The hull is the lower half of a transparent, flooded robot fish. Datum: neck axis at x = y = 0, drive axis at z = 0, y aft, fish's right at -x.

- Carries a drive capsule along y, radius 16.8 mm at y = 17 and 16.5 at y = 42. Its two feet end at z = -18.8, at x = ±11.5, y = 28.5, and take 1.7 mm screws from below.
- Clears a 17 mm upright cylinder at y = 58.
- Shows a 54 x 36 x 1.2 mm solar panel on each flank.
- Meets the roof at z = 17.3, half-width 32.4. Screws at (±7.5, 0) and (±29.8, 62).
- Guides a 2.2 mm neck shaft between z = -20.5 and -17.2, under 12 N. The head swings 10 degrees each way in front.
- Holds a 3.5 mm trim pivot at y = 32. Its 2.2 mm rod, at z = -24.5, must stop 26 degrees forward of square on the right.
- Fresh water, 20 to 28 °C. 20,000 a year.

The panels must be seen through the hull and the screws need bosses, so I mould it in clear PC, 1.2 mm thick. The flanks lean out by 19.5 degrees, which frees them from the tool. Ledges along the belly carry the panels' lower edges.

Two ribs, cut 0.1 mm clear of the capsule, cradle it at y = 17 and 42. The stern is open between the panel frames and the belly narrows aft, which leaves room for the upright cylinder.

The front wall is a shallow V, 3 mm deep, for the swinging head. A post on it backs the neck lug, which is 2.4 mm thick with 1.2 mm round its 2.4 mm hole. Its weakest section sees 12 / (2 x 1.2 x 2.4) = 2 MPa.

The roof's screws enter 4.2 mm bosses with 1.35 mm pilots, each tied to a wall by a rib. A 2.4 mm peg under the belly reaches z = -25.6, the rod's underside, and stops it.

The model, in CadQuery:

```python
"""Hull."""

import math
import cadquery as cq

WALL = 1.2
DRAFT = 1  # short faces
DEEP_DRAFT = 0.6  # polished faces over 10 deep
SCREW_PILOT, SCREW_CLEAR, SCREW_BOSS = 1.35, 1.9, 4.2
PILOT_DEPTH = 5.4
BODY_LENGTH = 60
SEAM_X, SEAM_Z = 32.4, 17.3
BELLY_X, BELLY_Z = 19.2, -20
FLANK_LEAN = math.degrees(math.atan2(SEAM_X - BELLY_X, SEAM_Z - BELLY_Z))
FRAME = WALL / math.sin(math.radians(FLANK_LEAN))  # depth of the frame round a flank panel
BOW_NOTCH = 3  # the front wall is a shallow V, in which the head swings
BELLY_EDGE = [(15.9, 31), (12.8, 33.5), (7.7, 47), (7, 53.5)]
BELLY_SCREW = (11.5, 28.5)
FRONT_SCREW = (7.5, 0)
REAR_SCREW = (29.8, 62)
BOSS_LENGTH = PILOT_DEPTH + WALL
SADDLES, SADDLE_WIDTH = (17, 42), 14  # ribs under the capsule
STEM_X, STEM_Y = 2.4, 2.7  # post on the front wall, over the lower neck lug
RIB = 1.05
NECK_FREE = 2.4
MOUTH_Y = 8.4
BORE_R = 15.7
WELL_Y = 58
WELL_D = 17
TRIM_Y = 32
ROD_D = 2.2
ROD_ANGLE = 36
TRIM_RANGE = [-32, 62]  # from the lower cylinder to the peg under the belly
TRIM_PEG_D, TRIM_PEG_R, TRIM_PEG_Z = 2.4, 10.4, -25.6
TRIM_JOURNAL_D = 3.5


def slope(angle):
    return math.tan(math.radians(angle))


def both(x, *rest):
    """A place and its mirror image."""
    return [(x, *rest), (-x, *rest)]


def symmetric(half):
    """Closes a half outline by its mirror image in x."""
    return [*half, *[(-x, y) for x, y in reversed(half) if x]]


def across(y):
    """The section plane (x, z) at station y; it faces the nose."""
    return cq.Workplane("XZ", origin=(0, y, 0))


def cone(d, z0, z1, draft=DRAFT):
    """A boss or core pin, d across at z0, that narrows toward z1."""
    return (
        cq.Workplane("XZ")
        .polyline([(0, z0), (d / 2, z0), (d / 2 - abs(z1 - z0) * slope(draft), z1), (0, z1)])
        .close()
        .revolve(360, (0, 0), (0, 1))
    )


def drafted(points, z0, z1, draft=DEEP_DRAFT, inset=0):
    """A plan drawn from z0 to z1, its sides leaning in by the draft."""
    wires = []
    for z, step in ((z0, inset), (z1, inset + abs(z1 - z0) * slope(draft))):
        wire = cq.Wire.makePolygon([cq.Vector(x, y, z) for x, y in points], close=True)
        wires.append(wire.offset2D(-step, "intersection")[0] if step else wire)
    return cq.Workplane(obj=cq.Solid.makeLoft(wires, True))


def oblong(x0, x1, y0, y1):
    return [(x0, y0), (x1, y0), (x1, y1), (x0, y1)]


def polar(r, angle):
    return r * math.cos(math.radians(angle)), r * math.sin(math.radians(angle))


def flank_x(z, inset=0):
    """Half the hull's width at height z, on a face that lies inset under the flank."""
    return BELLY_X + (z - BELLY_Z) * slope(FLANK_LEAN) - inset / math.cos(math.radians(FLANK_LEAN))


def hull_section(inset, floor):
    return symmetric([(flank_x(floor, inset), floor), (flank_x(SEAM_Z, inset), SEAM_Z)])


def shell_body(section, z_far, inset=0):
    """What lies within the section, between the V front and the flat rear."""
    plan = symmetric([(0, BOW_NOTCH), (1.5 * SEAM_X, -BOW_NOTCH / 2), (1.5 * SEAM_X, BODY_LENGTH)])
    body = across(0).polyline(section).close().extrude(2 * BODY_LENGTH, both=True)
    return body.intersect(drafted(plan, SEAM_Z, z_far, inset=inset))


def stem_section():
    return symmetric([(STEM_X, BELLY_Z), (STEM_X + (SEAM_Z - BELLY_Z) * slope(DEEP_DRAFT), SEAM_Z)])


def capsule_r(y):
    return BORE_R + WALL - (y - MOUTH_Y) * slope(DEEP_DRAFT)


def trim_peg():
    """Where the peg stands, so that the rod meets it at the forward end of its range."""
    x, y = polar(TRIM_PEG_R, 180 - ROD_ANGLE + TRIM_RANGE[1] + math.degrees(math.asin((ROD_D + TRIM_PEG_D - 0.15) / 2 / TRIM_PEG_R)))
    return x, TRIM_Y + y


floor = BELLY_Z + WALL
rear = BODY_LENGTH + 1
ledge = flank_x(floor, FRAME)
belly = cq.Workplane("XY", origin=(0, 0, BELLY_Z))

hull = shell_body(hull_section(0, BELLY_Z), BELLY_Z)
hull = hull.cut(shell_body(hull_section(WALL, floor), BELLY_Z, WALL))

# The stern is open between the panel frames, and the belly narrows to a keel
hull = hull.cut(across(rear).polyline(hull_section(FRAME, floor)).close().extrude(2 * WALL + 1))
keel = (
    cq.Workplane("XY", origin=(0, 0, BELLY_Z))
    .polyline(symmetric([(BELLY_X, 0), (BELLY_X, BELLY_EDGE[0][1] - 2), *BELLY_EDGE]))
    .close()
    .extrude(WALL)
)
hull = hull.cut(
    across(rear)
    .polyline(symmetric([(BELLY_X, BELLY_Z), (ledge, floor)]))
    .close()
    .extrude(rear - BELLY_EDGE[0][1])
    .cut(keel)
)
hull = hull.cut(cq.Workplane("XY", origin=(0, WELL_Y, BELLY_Z)).circle(WELL_D / 2 + 0.3).extrude(WALL))

# Ledges that carry the flank panels
seat = cq.Vector(slope(FLANK_LEAN), 1, 0).normalized() * WALL
corners = [(BELLY_X, BELLY_Z), (BELLY_X + seat.x, BELLY_Z + seat.y), (ledge + seat.x, floor + seat.y), (ledge, floor)]
for side in (1, -1):
    hull = hull.union(
        across(BODY_LENGTH - WALL)
        .polyline([(side * x, z) for x, z in corners])
        .close()
        .extrude(BODY_LENGTH - WALL - BOW_NOTCH + 0.5)
    )

# Saddles under the capsule
for y in SADDLES:
    saddle = cq.Workplane("XY", origin=(0, y, floor)).box(SADDLE_WIDTH, RIB, 3, centered=(True, True, False))
    hull = hull.union(saddle.cut(across(y).circle(capsule_r(y) + 0.1).extrude(RIB, both=True)))

# Stem post and lower neck lug
stem_back = BOW_NOTCH + WALL / 2
stem_side = (
    cq.Workplane("YZ")
    .polyline([
        (STEM_Y, BELLY_Z),
        (stem_back, BELLY_Z),
        (stem_back, SEAM_Z),
        (STEM_Y + (SEAM_Z - BELLY_Z) * slope(DEEP_DRAFT), SEAM_Z),
    ])
    .close()
    .extrude(2 * STEM_X, both=True)
)
hull = hull.union(across(stem_back).polyline(stem_section()).close().extrude(BOW_NOTCH).intersect(stem_side))
lug = (
    cq.Workplane("XY", origin=(0, 0, BELLY_Z))
    .circle(STEM_X)
    .extrude(2 * WALL)
    .union(belly.center(0, BOW_NOTCH / 2).rect(2 * STEM_X, BOW_NOTCH).extrude(2 * WALL, combine=False))
    .cut(cq.Workplane("XY", origin=(0, 0, BELLY_Z)).circle(NECK_FREE / 2).extrude(2 * WALL))
)
hull = hull.union(lug)

# Bosses for the back's screws, each tied to its wall
for (x, y), reach in ((FRONT_SCREW, BOW_NOTCH), (REAR_SCREW, BODY_LENGTH - WALL / 2 - REAR_SCREW[1])):
    boss = cone(SCREW_BOSS, SEAM_Z, SEAM_Z - BOSS_LENGTH)
    tie = drafted(oblong(-1, 1, *sorted((0, reach))), SEAM_Z, SEAM_Z - BOSS_LENGTH, DRAFT)
    for place in both(x, y, 0):
        hull = hull.union(boss.translate(place)).union(tie.translate(place))
    hull = hull.cut(
        cq.Workplane("XY", origin=(0, 0, SEAM_Z)).pushPoints(both(x, y)).circle(SCREW_PILOT / 2).extrude(-PILOT_DEPTH)
    )

hull = hull.cut(
    cq.Workplane("XY", origin=(0, 0, BELLY_Z)).pushPoints(both(*BELLY_SCREW)).circle(SCREW_CLEAR / 2).extrude(WALL)
)
hull = hull.cut(cq.Workplane("XY", origin=(0, TRIM_Y, BELLY_Z)).circle(TRIM_JOURNAL_D / 2 + 0.1).extrude(WALL))
hull = hull.union(cone(TRIM_PEG_D, BELLY_Z, TRIM_PEG_Z).translate((*trim_peg(), 0)))

result = hull
```
